Background: the lowest side member of a serving trolley also fastens the whole trolley to the robot's base. Datum: the middle of the part's length, on the base's lid.
- It fits between two uprights, 25 mm square, whose facing sides are 455 mm apart.
- It lies flat on a 2 mm lid. Below this are threaded pillars for M8 x 20 socket screws, at -199.5, +32.5 and +198.5 mm along the part.
- A 1.5 mm shelf sheet meets its inner side, with the top face 50 mm above the lid.
- Screws go in from above. The heads, 13 mm across, may not stand in the way of dishes.
- Load: a 60 N push at 1.3 m above the floor, about 1 m above the lid, tries to lift one side of the trolley: roughly 130 N over three screws.
- Soup and wet cloths. 600 a year.

The rail must reach from the lid to the shelf, 50 mm, and match uprights 25 mm wide. Steel tube of 50 x 25 mm with a 1.5 mm wall does this at full height, sawn to 455 mm and welded in.

The screws clamp the lower wall only. Clamped over the full height, the tube would be squeezed and the screws would have to be nearly 50 mm longer. So each place has two holes: 16 mm in the top wall, which passes the 13 mm head and its key, and 10 mm in the bottom wall, on which the head bears. A 20 mm screw then has 20 - 1.5 - 2 = 16.5 mm left for the pillar. Snap-in plugs close the upper holes against soup.

The 10 mm holes give an M8 screw 1 mm of play each way. Both rows are drilled in a jig after the frame is welded, so distortion does not shift them from the pillars.

CAD program (CadQuery, mm):

```python
"""Bottom rail. The origin is the middle of the tube, 25 mm above the lid; x runs along the tube and z points up."""

import cadquery as cq

TUBE_WALL = 1.5
TUBE_R = 2.5
FLOAT = {4: 10, 5: 11, 8: 10}                             # wide holes by thread size, which take up the scatter between trolley and base
RAIL_H = 50
POST = 25
FRONT_X, REAR_X = -635, -130
POST_X = (FRONT_X + POST / 2, REAR_X - POST / 2)
RAIL_X, RAIL_L = sum(POST_X) / 2, REAR_X - FRONT_X - 2 * POST
BOLT_X, PLUG_D = (-582, -350, -184), 16


def bores(z, d, places, depth=6):
    """Cutters for holes, which reach so far to each side of a level."""
    return cq.Workplane("XY").workplane(offset=z).pushPoints(places).circle(d / 2).extrude(depth, both=True)


def tube(w, h, length, wall=TUBE_WALL, radius=TUBE_R):
    """Rectangular tube along x, centred on the origin."""
    outer = cq.Workplane("XY").box(length, w, h).edges("|X").fillet(radius)
    inner = cq.Workplane("XY").box(length, w - 2 * wall, h - 2 * wall)
    if radius > wall:
        inner = inner.edges("|X").fillet(radius - wall)
    return outer.cut(inner)


places = [(x - RAIL_X, 0) for x in BOLT_X]

result = (
    tube(POST, RAIL_H, RAIL_L)
    .cut(bores(RAIL_H / 2, PLUG_D, places))
    .cut(bores(-RAIL_H / 2, FLOAT[8], places))
)
```
